Nine slots in a servo motor's stator need lining, so that enamelled wire fed from a 600 V link never touches iron. That makes 135,000 liners a year.

Measured from the shaft axis, neighbouring teeth stand 40° apart. Their flanks lie 2.6 mm from each tooth's centreline and run from 15.8 to 21 mm out. The slot's bottom is square to each tooth, so it has a shallow peak in the middle; corners have 0.5 mm radius. At the mouth the tooth tips reach 4.2 mm from the centreline. The iron is 48 mm long, with a 2.5 mm plastic insulator on each end that has the same slots.

The winding needle passes through the mouth after lining and needs 1.9 mm. Later a wedge slides in and rests on the liner's edges. The winding runs at up to 140 °C and is soaked in resin.

A moulded lining would have thick walls and take room from the copper. Film 0.25 mm thick costs little of the slot. It is a class F laminate of PET film and aramid paper, since the winding reaches 140 °C. The blank is a plain rectangle, cut on a steel-rule die and creased hot along five lines to follow flanks, bottom and peak.

It is 53 mm long, so it runs through both insulators and puts 2.5 mm of surface between wire and iron at each end.

At the mouth both edges fold in behind the tooth tips as lips 2.1 mm long. The tips cover only 1.6 mm of that, so each lip stands 0.5 mm past the iron. The wire can't touch a bare edge there, and the wedge has something to lie on. The gap between the lips is still just under 2 mm, enough for the needle.

CAD program (FreeCAD, mm):

```python
"""Slot liner."""

from math import cos, radians, sin, tan

import FreeCAD as App
import Part
from FreeCAD import Vector

SHEET_T = 0.5
SHEETS = 96
STACK_L = SHEETS * SHEET_T
TEETH = 9
TOOTH_W, SHOE_R, SLOT_R, SLOT_CORNER_R = 5.2, 15.8, 21, 0.5
LINER_T, LINER_LIP = 0.25, 2.1
INSULATOR_T = 2.5
LINER_L = STACK_L + 2 * INSULATOR_T  # through both insulators, for 2.5 of creepage from wire to iron


def polar(r, angle):
    return r * cos(radians(angle)), r * sin(radians(angle))


def turned(point, angle):
    """A corner (x, y), turned about the origin."""
    x, y = point
    c, s = polar(1, angle)
    return x * c - y * s, x * s + y * c


def mirrored(corners):
    """The corners of one side, and back along their mirror image in Y."""
    return [*corners, *[(x, -y) for x, y in reversed(corners)]]


def outline(*corners):
    """A closed outline through corners (x, y) or (x, y, radius)."""
    points = [Vector(corner[0], corner[1], 0) for corner in corners]
    bends = []  # start, middle and end of the arc at each corner
    for i, corner in enumerate(corners):
        point = points[i]
        if len(corner) == 2:
            bends.append((point, point, point))
            continue
        radius = corner[2]
        back = (points[i - 1] - point).normalize()
        ahead = (points[(i + 1) % len(points)] - point).normalize()
        half = back.getAngle(ahead) / 2
        inward = (back + ahead).normalize()
        setback = radius / tan(half)
        bends.append((
            point + back * setback,
            point + inward * (radius / sin(half) - radius),
            point + ahead * setback,
        ))

    edges = []
    for i, (start, middle, end) in enumerate(bends):
        edges.append(Part.LineSegment(bends[i - 1][2], start).toShape())
        if len(corners[i]) == 3:
            edges.append(Part.Arc(start, middle, end).toShape())
    return Part.Face(Part.Wire(edges))


HALF_SLOT = 180 / TEETH


def slot_corners(inset=0):
    """One slot, along X between two teeth: from under the first shoe to the yoke, and back."""
    shoe, flank, bottom = SHOE_R + inset, TOOTH_W / 2 + inset, SLOT_R - inset
    side = [(shoe, flank), (bottom, flank)]
    corners = mirrored([turned(corner, -HALF_SLOT) for corner in side])
    return [*corners[:2], (bottom / cos(radians(HALF_SLOT)), 0), *corners[2:]]


def liner_corners(inset):
    """A face of the slot liner, from the tip of one lip to the tip of the other."""
    tip = turned((SHOE_R + inset, TOOTH_W / 2 + LINER_LIP), -HALF_SLOT)
    return [tip, *[(*corner, SLOT_CORNER_R - inset) for corner in slot_corners(inset)], (tip[0], -tip[1])]


liner = outline(*liner_corners(0), *reversed(liner_corners(LINER_T))).extrude(Vector(0, 0, LINER_L))

result = liner
Part.show(result)
```
